The boot protects the cable where it leaves a connector, and a clamp grips the jacket through it. Cables are 5 to 7 mm across and must pass through. A 50 N pull has to be held.

Take x from the connector's mating face. The metal shell has a neck, Ø10.4 to 10.5, from x = 43.4 to 45.2. In front of it is a space, Ø12.4 or more, from x = 41.5. The boot goes in from behind and must stay there without a cable.

Behind the neck, a cradle and a saddle shut to a bore 10.4 mm wide and 9.7 mm high, up to x = 51.4. Their ribs, at x = 47.3 and 49.9, close to 4.15 mm below the axis and 2.4 mm above it. Beyond the clamp it must spread the cable's bending, within 90 mm overall. It works from -25 to +70 °C, and 500,000 are needed a year.

The boot must squeeze, flex and snap through a neck, which calls for a rubbery moulding. It is injection moulded in TPE round two core pins that meet under the clamp, where the bore is narrowest.

That bore is 7.1 mm, so a 7 mm cable passes. With a 10.4 mm neck the wall is 1.65 mm. When the clamp is shut, 6.55 mm between the ribs less two walls leaves 3.25 mm, so a 5 mm cable is squeezed too.

The front end is a 12.2 mm bead with a tapered nose. It folds through the neck and catches in front of it by about 0.85 mm a side. Its mouth widens to 9 mm as a funnel for the cores.

Behind the clamp the tail starts at 14.2 mm, too wide to follow the bead in. It tapers to 12 mm over 29.5 mm, which makes it more flexible toward the tip.

The part in OpenSCAD (millimetres):

```openscad
// Boot. A bead inside the shell, a neck under the clamp, and the tapered tail; round as moulded, before the saddle flattens its neck.

$fn = 96;

PLAY = 0.1;
ROOM_END = 41.5;
NECK_X = 43.4;
NECK_R = 5.2;
RING_END = 51.4;
CLAMP_X = 48.6;
BOOT_X = RING_END + PLAY;
BOOT_R = 7.1;
BOOT_TIP_R = 6;
BOOT_END = 81;
BOOT_EDGE = 1;
CABLE_R = 3.55;
FUNNEL_R = 4.5;
BEAD_R = 6.1;
BEAD_W = 0.6;
EPS = 0.01;

// Turns a profile of [x, radius] points about the X axis.
module revolve_x() {
    rotate([0, 90, 0])
        rotate_extrude()
            mirror([1, -1, 0])
                children();
}

// For cable to 7 mm, with a funnel for the cores.
module boot_bore() {
    polygon([
        [ROOM_END - EPS, -EPS], [ROOM_END - EPS, FUNNEL_R], [ROOM_END, FUNNEL_R],
        [NECK_X, CABLE_R + PLAY], [CLAMP_X, CABLE_R],
        [BOOT_END, CABLE_R + 3 * PLAY], [BOOT_END + EPS, CABLE_R + 3 * PLAY], [BOOT_END + EPS, -EPS]
    ]);
}

module boot_body() {
    taper = atan((BOOT_R - BOOT_TIP_R) / (BOOT_END - BOOT_X));
    edge_x = BOOT_END - BOOT_EDGE;
    edge_r = BOOT_TIP_R + BOOT_EDGE * tan(taper) - BOOT_EDGE / cos(taper);
    steps = $fn / 4;

    polygon(concat(
        [[ROOM_END, 0], [ROOM_END, NECK_R + PLAY], [NECK_X - BEAD_W, BEAD_R], [NECK_X, BEAD_R], [NECK_X, NECK_R],
         [BOOT_X, NECK_R], [BOOT_X, BOOT_R]],
        // Rounded tip, from the taper to the end face.
        [for (i = [0 : steps])
            let (a = (90 - taper) * (1 - i / steps))
            [edge_x + BOOT_EDGE * cos(a), edge_r + BOOT_EDGE * sin(a)]],
        [[BOOT_END, 0]]
    ));
}

module boot() {
    revolve_x()
        difference() {
            boot_body();
            boot_bore();
        }
}

boot();
```
